Each of these blocks joins three solenoid valves and three nozzles to a feed tube; 160 are needed a year. The datum is the middle of its front face, which a flat plate covers. The 20 mm square tube lies in that face, with a 2.4 mm seal behind it and ports at 0 and 120 mm either side. Valves enter from above on M10 x 1 threads, reaching 24 mm down, each with a 9 x 2 O-ring under its flange. The plunger closes 32 mm below the flange. Nozzles enter from below: head 17.8 mm across and 13 high, shank 8.8 mm with an 8.5 x 2 O-ring, crest 24 mm above the lower face. M5 screws enter the front at 60 mm either side, 19 mm up and down, and the underside at 90 mm either side, 24 mm back. Herbicide reaches 6.2 bar. Tube fittings limit the length to 140 mm either way.

Valve and nozzle meet inside the block, so its height is fixed: 32 + 24 = 56 mm. Any error there changes the valve's stroke, so both faces are milled.

Acetal resists water and many sprays, machines cleanly and holds size. A moulding 56 mm thick would sink as it cooled, and a mould would not pay at 160 a year.

The slot is 22.4 mm deep, for tube and squeezed seal. The valve axes lie 41 mm back, which leaves 6 mm of wall behind the 18 mm nozzle bores. Above each of these, a 12 mm gland round the 8.8 mm shank leaves 1.6 mm for a 2 mm O-ring, a squeeze of a fifth; a small chamfer leads the ring in. The valve's ring lies in a recess 1.6 mm deep.

Screws would strip threads in plastic, so 6 mm holes take brass inserts. The block is 270 mm long, with 15 mm beyond the outer valves.

The model, in CadQuery:

```python
"""Wide cassette."""

import cadquery as cq

NARROW_PITCH = 30
WIDE_PITCH = 120
WIDE = 3
WIDE_LENGTH = (WIDE - 1) * WIDE_PITCH + NARROW_PITCH
WIDE_PLACES = [(k - (WIDE - 1) / 2) * WIDE_PITCH for k in range(WIDE)]
PIPE = 20
PIPE_PORT = 4
GASKET_SQUEEZED = 2.4
CASSETTE_DEPTH, CASSETTE_HEIGHT, SLOT_WIDTH, SLOT_DEPTH, VALVE_X = 56, 56, 20.5, PIPE + GASKET_SQUEEZED, 41
CASSETTE_SCREWS = [(y, z) for y in (-60, 60) for z in (-19, 19)]
INSERT_D = 6
INSERT_HOLE = 12
RETAINER_X = 24
WIDE_RETAINER_YS = (-90, 90)
VALVE_THREAD = 10
VALVE_TAPPED = 24
CHAMBER_D = 9
NOZZLE_D = 18
NOZZLE_HEAD = 13
GLAND_D = 12
GLAND_DEPTH = 2.7
LEAD_IN = 0.5
RING_DEPTH, RING_SEAT_D = 1.6, 13.5  # a valve's O-ring, 9 x 2, is squeezed endwise by a fifth

length = WIDE_LENGTH
valve_ys = WIDE_PLACES
retainer_ys = WIDE_RETAINER_YS

top = CASSETTE_HEIGHT / 2
gland_z = NOZZLE_HEAD - top

# the stepped bore of one valve, from the nozzle below to the ring seat on top
valve_bore = (
    cq.Workplane("XZ")
    .polyline(
        [
            (0, -top),
            (NOZZLE_D / 2, -top),
            (NOZZLE_D / 2, gland_z),
            (GLAND_D / 2 + LEAD_IN, gland_z),
            (GLAND_D / 2, gland_z + LEAD_IN),
            (GLAND_D / 2, gland_z + GLAND_DEPTH),
            (CHAMBER_D / 2, gland_z + GLAND_DEPTH),
            (CHAMBER_D / 2, top - VALVE_TAPPED),
            (VALVE_THREAD / 2, top - VALVE_TAPPED),
            (VALVE_THREAD / 2, top - RING_DEPTH),
            (RING_SEAT_D / 2, top - RING_DEPTH),
            (RING_SEAT_D / 2, top),
            (0, top),
        ]
    )
    .close()
    .revolve(360, (0, 0, 0), (0, 1, 0))
)

slot = cq.Workplane("YZ").rect(length, SLOT_WIDTH).extrude(-SLOT_DEPTH)

body = cq.Workplane("YZ").rect(length, CASSETTE_HEIGHT).extrude(-CASSETTE_DEPTH).cut(slot)
for y in valve_ys:
    body = body.cut(valve_bore.translate((-VALVE_X, y, 0)))

body = (
    body.pushPoints([(y, 0) for y in valve_ys])
    .circle(PIPE_PORT / 2)
    .cutBlind(-VALVE_X)
    .pushPoints(CASSETTE_SCREWS)
    .circle(INSERT_D / 2)
    .cutBlind(-INSERT_HOLE)
)

retainer_holes = (
    cq.Workplane("XY", origin=(0, 0, -top))
    .pushPoints([(-RETAINER_X, y) for y in retainer_ys])
    .circle(INSERT_D / 2)
    .extrude(INSERT_HOLE)
)

result = body.cut(retainer_holes)
```
